1,200 a year are needed of the gripping surface for a robot hand's fingertips, four to a hand. One shape must serve fingers of three lengths.

- The fingertips are hard plastic shells, alike over their last 20 mm, and are cut back to suit this part. Together they must keep the finger's outline: 12.2 mm wide at 13 mm from the end, 11.4 mm at 5 mm, then a 5 mm dome.
- The front of the finger slopes by about 27 degrees to its length over that stretch.
- In the shortest finger a metal core ends 18 mm from the tip, about 5 mm under the finger's front; this part must stay clear of it.
- Small things are pinched with the very end of the finger, larger ones with its front.
- Press: up to about 20 N. A 0.5 kg object is held by friction alone.
- Skin, paper, glass and cloth touch it. It must not peel off.

Friction and give call for soft rubber, Shore A 40, pressed in a two-part mould. One mould serves all three finger lengths because the ends are alike, and 1,200 a year pay for it.

The pad is about 19 mm long and sits on a flat seat, which is simple to bond. The seat is sloped by 28 degrees, close to the finger's own front, so the rubber stays about 2.5 mm thick over the gripping area. A seat parallel to the finger would make one end thick and the other thin. At that slope the seat ends 0.8 mm short of the metal core in the shortest finger. The heel's outer edge reaches about 0.8 mm past the core's end, but in front of it, and the rubber stays about 2.3 mm clear of the core's rounded corner.

Over about the last 6 mm the pad isn't a layer but the whole end of the finger. This cap puts rubber where small things are pinched, and it moves the glue line off the edge that would peel first. The outside follows the finger's skin, so shell and pad read as one surface.

CAD program (build123d, mm):

```python
"""Finger pad.

The origin is on the flat seat, in the middle of the heel's edge; z points out of the gripping face, and the finger's end lies toward -x.
"""

import functools
import math
from build123d import *

TIP_START, TIP_LEAN = 7.4, 17
PAD_L, PAD_SLOPE, PAD_DEPTH, PAD_CAP = 18, 28, 2.8, 5  # the pad wraps over the finger's end, which pinches
INDEX_TIP = 44


def polar(radius, angle):
    """(x, z) at an angle from z toward x."""
    return radius * math.sin(math.radians(angle)), radius * math.cos(math.radians(angle))


def block(x, y, z):
    """A box between two values along each axis; a single value is a width about zero."""
    spans = [sorted(s) if isinstance(s, tuple) else (-s / 2, s / 2) for s in (x, y, z)]
    return Solid.make_box(*(b - a for a, b in spans), Plane(tuple(a for a, _ in spans)))


def between(rows, place):
    """The row at a fractional place in the list, on curves that pass through all rows and never overshoot them."""
    k = min(int(place), len(rows) - 2)
    t, row = place - k, []
    for column in zip(*rows):
        steps = [b - a for a, b in zip(column, column[1:])]
        slopes = [steps[0], *(2 * p * q / (p + q) if p * q > 0 else 0 for p, q in zip(steps, steps[1:])), steps[-1]]
        row.append(column[k] + t * t * (3 - 2 * t) * steps[k] + t * (1 - t) ** 2 * slopes[k] + t * t * (t - 1) * slopes[k + 1])
    return row


def oval(angle, fullness):
    """A point of the unit superellipse: fullness 2 is a circle, 4 nearly a square."""
    c, s = math.cos(math.radians(angle)), math.sin(math.radians(angle))
    reach = (abs(c) ** fullness + abs(s) ** fullness) ** (-1 / fullness)
    return reach * c, reach * s


def skin_point(row, angle):
    z, x0, x1, y0, y1, behind, ahead, widest = row
    front = math.cos(math.radians(angle)) > 0
    c, s = oval(angle, ahead if front else behind)
    return Vector(widest + c * (x1 - widest if front else widest - x0), (y0 + y1 + s * (y1 - y0)) / 2, z)


def through(rings):
    """A smooth solid through closed rings of points."""
    return Solid.make_loft([Wire([Edge.make_spline(ring, periodic=True, parameters=list(range(len(ring) + 1)))]) for ring in rings])


def skin(rows, points=20, steps=2):
    sections = [between(rows, k / steps) for k in range(steps * (len(rows) - 1) + 1)]
    return through([[skin_point(row, 180 + 360 * k / points) for k in range(points)] for row in sections])


def digit(rows, dome=0):
    """A finger's or thumb's skin from rows (z, back, front, half width, fullness), closed by a dome."""
    rows = list(rows)
    (z0, a0, b0, *_), (z, a, b, half, fullness) = rows[-2:]
    drift = (a + b - a0 - b0) / 2 / (z - z0)
    for angle in (25, 48, 68, 84) if dome else ():
        rise, size = polar(1, angle)
        middle = (a + b) / 2 + drift * dome * rise
        rows.append((z + dome * rise, middle - size * (b - a) / 2, middle + size * (b - a) / 2, size * half, fullness))
    return skin([(z, a, b, -half, half, n, n, (a + b) / 2) for z, a, b, half, n in rows])


def tip_end(length):
    """The end of a fingertip; all lengths are alike over their last 20 mm, and take the same pad."""
    return Pos(length * math.tan(math.radians(TIP_LEAN)), 0, length)


def pad_seat(length):
    return tip_end(length) * Rot(0, PAD_SLOPE, 0) * Pos(PAD_DEPTH, 0, -PAD_L) * Rot(0, 90, 0)


def pad_room():
    return block((-40, 0), 30, (0, 15))


def capped_pad_room():
    return pad_room() + block((-40, PAD_CAP - PAD_L), 30, 30)


@functools.cache
def fingertip_skin(length):
    x = tip_end(length).position.X
    swell = (TIP_START + length - 21) / 2
    return digit([(TIP_START, -5.6, 6.2, 6.6, 2.8), (swell, x / 2 - 11.2, x / 2 + 2, 6.9, 2.5), (length - 21, x - 16, x - 3.6, 6.4, 2.3),
                  (length - 13, x - 12.6, x - 0.8, 6.1, 2.2), (length - 5, x - 7.8, x + 3.2, 5.7, 2.1)], dome=5)


whole = fingertip_skin(INDEX_TIP)
place = pad_seat(INDEX_TIP)
room = capped_pad_room()

with BuildPart() as pad:
    add(room)
    add(place.inverse() * whole, mode=Mode.INTERSECT)

result = pad.part
```
